- Contact face of a magnet bar; one lies under each long side of the bar and passes its flux into the workpiece.
- Workpieces: flat steel plate, and pipe from 508 mm across upward, lying along the bar.
- Datum: bar centre line. The bar's underside is 296 mm long and reaches 35.5 mm to each side.
- Holding threads in it: M6 at X = ±28.5 and ±85.5, 27 mm from the centre line.
- Locating dowels: 6 mm, at X = ±98 on the same line, 8 mm proud.
- Pull per side about 5.5 kN on plate; sliding on gritty steel.
- The same piece should serve both sides.
- 800 a year.

Flat plate wants a flat face and pipe wants a vee, so the shoe has both. The outer 12.5 mm is a flat land. The inner 10 mm slopes up at 4°, and two shoes make a shallow vee. A pipe touches at its radius times sin 4°: 17.7 mm from the centre line for 508 mm, 23 mm for 660 mm. The flank runs from 13 to 23 mm, so both fall on it; wider pipe bears on its outer edge. The flank rises only 0.7 mm, which keeps the air gap small on plate.

Low-carbon steel carries the flux. Flat bar is milled to 22.5 x 12 mm with the flank cut in tilted jaws. The faces are then ground as a set, because any step between shoes is an air gap, and thinly nickel plated.

The M6 heads sit in 6.5 mm recesses, 0.5 mm below the land. One dowel has a round hole and the other a slot along the bar. The hole pattern is symmetrical, so the shoe turned half round fits the other side.

CAD program (build123d, mm):

```python
"""Pole shoe. The flanks of a bar's two shoes form a vee that seats on pipe up to 660 across; wider pipe bears where flank and flat meet."""

from math import radians, tan
from build123d import *

LEAD_IN = 0.5
PIN_SLIP = 0.02
REAM_STOCK = 0.2
COUNTERBORE = {6: (6.6, 11, 6.5), 8: (9, 14, 8.5)}  # hole, recess and its depth for ISO 4762 heads
DOWEL_D = 6
DOWEL_DEPTH = 9
DOWEL_SLOT_L = 7.5  # the shoe takes its first dowel in a hole and its second in a slot, so their distance may scatter or grow
BAR_L, BAR_W, BAR_CHAMFER = 296, 71, 1.5
SHOE_T = 12
SHOE_W, VEE_W, VEE_SLOPE = 22.5, 10, 4  # width and degrees of a flank of the vee
VEE_DEPTH = VEE_W * tan(radians(VEE_SLOPE))
MODULE = 1.5
TEETH = 38
CELL_PITCH = MODULE * TEETH
SHOE_Y = 27  # line of a shoe's screws and dowels
SHOE_SCREWS = [(k * CELL_PITCH, SHOE_Y) for k in (-1.5, -0.5, 0.5, 1.5)]
SHOE_DOWELS = [(x, SHOE_Y) for x in (-98, 98)]
BELOW_FACE = (Align.CENTER, Align.CENTER, Align.MAX)


def under(z=0):
    """A face that looks down; X and Y stay as they are seen from above."""
    return lambda points: Locations(*[Pos(x, y, z) * Rot(180, 0, 0) for x, y in points])


def seat(d, depth=None, lead=LEAD_IN):
    """A reamed or bored hole with its lead-in."""
    Hole(d / 2, depth)
    Cone(d / 2, d / 2 + lead, lead, align=BELOW_FACE, mode=Mode.SUBTRACT)


def slotted_seat(d, length, depth, pilot=True):
    """For the second dowel of a pair along X: it holds across their line only. A round pilot hole runs on through the piece."""
    with BuildPart() as slot:
        with BuildSketch():
            SlotOverall(length, d + PIN_SLIP)
        extrude(amount=-depth)
        with BuildSketch():
            SlotOverall(length + 2 * LEAD_IN, d + PIN_SLIP + 2 * LEAD_IN)
        extrude(amount=-LEAD_IN, taper=45)
    add(slot.part, mode=Mode.SUBTRACT)
    if pilot:
        Hole((d - REAM_STOCK) / 2)


def screw_recess(d):
    hole, recess, depth = COUNTERBORE[d]
    CounterBoreHole(hole / 2, recess / 2, depth)


outer, inner = BAR_W / 2, BAR_W / 2 - SHOE_W
with BuildPart() as shoe:
    with BuildSketch(Plane.YZ):
        Polygon((inner + VEE_W, 0), (outer, 0), (outer, SHOE_T), (inner, SHOE_T), (inner, VEE_DEPTH), align=None)
    extrude(amount=BAR_L / 2, both=True)
    chamfer(shoe.edges().filter_by(Axis.Z).group_by(Axis.Y)[-1], BAR_CHAMFER)
    with under()(SHOE_SCREWS):
        screw_recess(6)
    with Locations((*SHOE_DOWELS[0], SHOE_T)):
        seat(DOWEL_D)
    with Locations((*SHOE_DOWELS[1], SHOE_T)):
        slotted_seat(DOWEL_D, DOWEL_SLOT_L, DOWEL_DEPTH)

result = shoe.part
```
